- Carries a curtain robot's hook, clamp spring and latch lever; pulled down by hand to tighten.
- Datum: x along the track from the robot's middle, z up from its underside, mid setting. Travel 15 down, 9 up.
- Plastic channel: y ±10.5 at x -40, ±10.7 at x -21.2, where a flat wall closes it. Stops: z 20.6 in a 12.6 mm slot at x -40 to -38; z 77.3 at y ±8.5 outward. Racks fill y ±7 to ±8.4 out from x -34.3.
- Hook stem: 3 mm, axis x -25.6, y 0; 31 N up, 18 N sideways 33 mm above its guide.
- Sleeve on the stem: 5.8 (x) x 8 x 15.8, foot z 38.2 on a 1.2 x 12 pin; must stop after rising 3.5. Spring above: 5.5 diameter, 23 long.
- Stem's cross pin, z 41.2, is pressed in from the side.
- Lever: 1.2 pin at x -35.6, z 39.6; foot 4.6 wide; spring 4.2 diameter pushes it outward at z 56.9 from x -30.2.
- 120,000 a year.

Acetal slides on the channel without grease and is stiff enough for thin guides, and injection moulding gives all the seats at once.

The section is an H. A 1.6 mm web at x -30.2 parts the lever's side from the hook's side, and runners along its edges guide it with about 0.2 mm of play. Against the tilt from the side pull it bears over its full 43.8 mm when the hook is pulled toward the robot's middle, and over 32.8 mm when it is pulled outward, as the outer runners end at z 68.4.

On the inner side, a shelf at the top has a 3.25 mm eye for the stem and takes the spring's thrust. Two cheeks guide the sleeve, and their steps stop it after 3.5 mm. A bridge across them keeps the sleeve from falling out inward; the mould reaches its underside through a window in the web.

On the outer side, an 8 mm nose is forked, with 1.6 mm walls and a 4.8 mm gap for the lever's foot. It doubles as the lower stop. A spigot holds the lever's spring. Side notches let the pins be pressed in after assembly.

The part in CadQuery (millimetres):

```python
"""Slider. An H section: the nose and the pawl spring's seat on its outer side, the guide of the hook's sleeve and spring on the inner."""

import math
import cadquery as cq

WIDTH = 80
DRAFT = 0.6  # degrees
SLOPE = math.tan(math.radians(DRAFT))
PLAY = 0.2  # between moulded pieces that slide
SLOT_LOW = 20.6
CHANNEL_Y = 10.5  # half width of the slider's channel at x = -40
PITCH = 3
STROKE_DOWN = 5 * PITCH
SLIDER_LOW = SLOT_LOW + STROKE_DOWN
SLIDER_TOP = 79.4
RUNNER_TOP = 68.4  # of its outer runners, which meet the upper stops
WEB_X, WEB_T = -30.2, 1.6
RUNNER_T, RUNNER_X = 1.4, -37
NOSE_W, NOSE_H, NOSE_X = 8, 8, -39.7
NOSE_WALL = 1.6
PIVOT_X = -35.6
PIVOT_Z = 39.6
PIN_D = 1.2
TAB_TOP = 60.6
HEAD_LOW = 53.2
PAWL_SPRING_Z = (HEAD_LOW + TAB_TOP) / 2
SPIGOT_D, SPIGOT_L = 2.7, 2.5
WIRE_D = 3  # drawn wire, 500 MPa yield
STEM_X = -25.6
FLOAT = 3.5  # how far the sleeve gives against its spring: just over one tooth of the racks
CLAMP_SPRING = dict(wire=0.7, outer=5.5, active_coils=20, free_length=36.6, fitted_length=23)  # 15 to 19 N
EYE_D, EYE_L = 3.25, 2.4  # where slider and sleeve guide the stem
SLEEVE_W, SLEEVE_T, SLEEVE_L = 8, 5.8, 15.8
SLEEVE_TOP = SLIDER_TOP - EYE_L - CLAMP_SPRING["fitted_length"]
SLEEVE_LOW = SLEEVE_TOP - SLEEVE_L
STEM_LOW = SLEEVE_LOW + PLAY
HOOK_PIN_Z = STEM_LOW + 2.8
STOP_PIN_Z, STOP_PIN_L = SLEEVE_LOW - PIN_D / 2, 12  # the sleeve stands on it
CHEEK_T, BRIDGE_Z, BRIDGE_H = 1.5, 50.5, 5  # the slider's guide for the sleeve
FRAME_X, FRAME_T = 19.7, 1.5  # the flat wall that closes the channel: its face toward the robot's middle, and its thickness


def inward(x):
    """The workplane at x that looks to +X; its coordinates are y and z."""
    return cq.Workplane(cq.Plane((x, 0, 0), (0, 1, 0), (1, 0, 0)))


def outward(x):
    """The workplane at x that looks to -X; its coordinates are -y and z."""
    return cq.Workplane(cq.Plane((x, 0, 0), (0, -1, 0), (-1, 0, 0)))


def channel_in(x):
    """Half width of a side shell's channel at x."""
    return CHANNEL_Y + (x + WIDTH / 2) * SLOPE


RUNNER_Y = channel_in(RUNNER_X) - 0.15
RUNNER_END = -FRAME_X - FRAME_T - 0.15


def slider_holes():
    """The eye of the hook's stem, and the seats of the lever's pin and the stop pin."""
    eye = cq.Workplane("XY", origin=(STEM_X, 0, SLIDER_TOP - EYE_L)).circle(EYE_D / 2).extrude(EYE_L)
    mouth = cq.Solid.makeCone(WIRE_D / 2 + 0.5, WIRE_D / 2, 0.5, cq.Vector(STEM_X, 0, SLIDER_TOP), cq.Vector(0, 0, -1))
    pivot = cq.Workplane("XZ").moveTo(PIVOT_X, PIVOT_Z).circle(PIN_D / 2).extrude(NOSE_W / 2, both=True)
    stop_pin = cq.Workplane("XZ").moveTo(STEM_X, STOP_PIN_Z).circle(PIN_D / 2).extrude(STOP_PIN_L / 2, both=True)
    return eye.union(cq.Workplane(obj=mouth)).union(pivot).union(stop_pin)


def bridge_window():
    """The room under the bridge that holds the sleeve in; it opens through the web."""
    return (
        inward(WEB_X)
        .moveTo(0, BRIDGE_Z)
        .rect(SLEEVE_W + 3 * PLAY, BRIDGE_H + PLAY)
        .extrude(STEM_X + (SLEEVE_T + PLAY) / 2 - WEB_X, taper=DRAFT)
    )


step = SLEEVE_TOP + FLOAT - 0.05
sleeve_y, spring_y = (SLEEVE_W + PLAY) / 2, CLAMP_SPRING["outer"] / 2 + PLAY

slider = (
    inward(WEB_X)
    .moveTo(0, (SLIDER_LOW + SLIDER_TOP) / 2)
    .rect(2 * RUNNER_Y, SLIDER_TOP - SLIDER_LOW)
    .extrude(WEB_T, taper=DRAFT)
)
for plane, length, low, top in (
    (inward(WEB_X), RUNNER_END - WEB_X, SLIDER_LOW + NOSE_H, SLIDER_TOP),
    (outward(WEB_X), WEB_X - RUNNER_X, SLIDER_LOW, RUNNER_TOP),
):
    for way in (-1, 1):  # runners
        runner = (
            plane.moveTo(way * (RUNNER_Y - RUNNER_T / 2), (low + top) / 2)
            .rect(RUNNER_T, top - low)
            .extrude(length, taper=DRAFT, combine=False)
        )
        slider = slider.union(runner)

# two cheeks, whose step stops the sleeve, the shelf with the eye, and the bridge
guide_l = RUNNER_END - 0.1 - WEB_X
cheek_y = sleeve_y + CHEEK_T
shoulder_rise = CHEEK_T * (cheek_y - spring_y) / (sleeve_y - spring_y)
sleeve_cheek = (
    inward(WEB_X)
    .moveTo(sleeve_y + CHEEK_T / 2, (SLIDER_LOW + step + CHEEK_T) / 2)
    .rect(CHEEK_T, step + CHEEK_T - SLIDER_LOW)
    .extrude(guide_l, taper=DRAFT)
)
spring_cheek = (
    inward(WEB_X)
    .moveTo(spring_y + CHEEK_T / 2, (step + SLIDER_TOP) / 2)
    .rect(CHEEK_T, SLIDER_TOP - step)
    .extrude(guide_l, taper=DRAFT)
)
shoulder = (
    inward(WEB_X)
    .polyline([(spring_y, step), (cheek_y, step), (cheek_y, step + CHEEK_T), (spring_y, step + CHEEK_T + shoulder_rise)])
    .close()
    .extrude(guide_l, taper=DRAFT)
)
cheek = sleeve_cheek.union(shoulder).union(spring_cheek)
shelf = (
    inward(WEB_X)
    .moveTo(0, SLIDER_TOP - EYE_L / 2)
    .rect(2 * RUNNER_Y - RUNNER_T, EYE_L)
    .extrude(guide_l, taper=DRAFT)
)
bridge = (
    inward(WEB_X)
    .moveTo(0, BRIDGE_Z)
    .rect(2 * sleeve_y + CHEEK_T, BRIDGE_H)
    .extrude(guide_l, taper=DRAFT)
)
slider = slider.union(cheek).union(cheek.mirror("XZ")).union(shelf).union(bridge)
slider = slider.cut(bridge_window())

# notches through which the pins of hook and lever are pressed in
notches = (
    cq.Workplane("XZ")
    .pushPoints([(STEM_X - PIN_D + SLEEVE_W / 2, HOOK_PIN_Z), (PIVOT_X + PIN_D - SLEEVE_W / 2, PIVOT_Z)])
    .slot2D(SLEEVE_W, 2 * PIN_D)
    .extrude(WIDTH, both=True)
)
slider = slider.cut(notches)

# the nose is a fork for the lever's foot
nose_l = WEB_X - NOSE_X
nose = (
    outward(WEB_X)
    .moveTo(0, SLIDER_LOW + NOSE_WALL / 2)
    .rect(NOSE_W, NOSE_WALL)
    .extrude(nose_l, taper=DRAFT)
)
for way in (-1, 1):
    prong = (
        outward(WEB_X)
        .moveTo(way * (NOSE_W - NOSE_WALL) / 2, SLIDER_LOW + NOSE_H / 2)
        .rect(NOSE_WALL, NOSE_H)
        .extrude(nose_l, taper=DRAFT)
    )
    nose = nose.union(prong)
spigot = cq.Solid.makeCone(
    SPIGOT_D / 2, SPIGOT_D / 2 - 0.3, SPIGOT_L, cq.Vector(WEB_X, 0, PAWL_SPRING_Z), cq.Vector(-1, 0, 0)
)
slider = slider.union(nose).union(cq.Workplane(obj=spigot)).cut(slider_holes())

result = slider
```
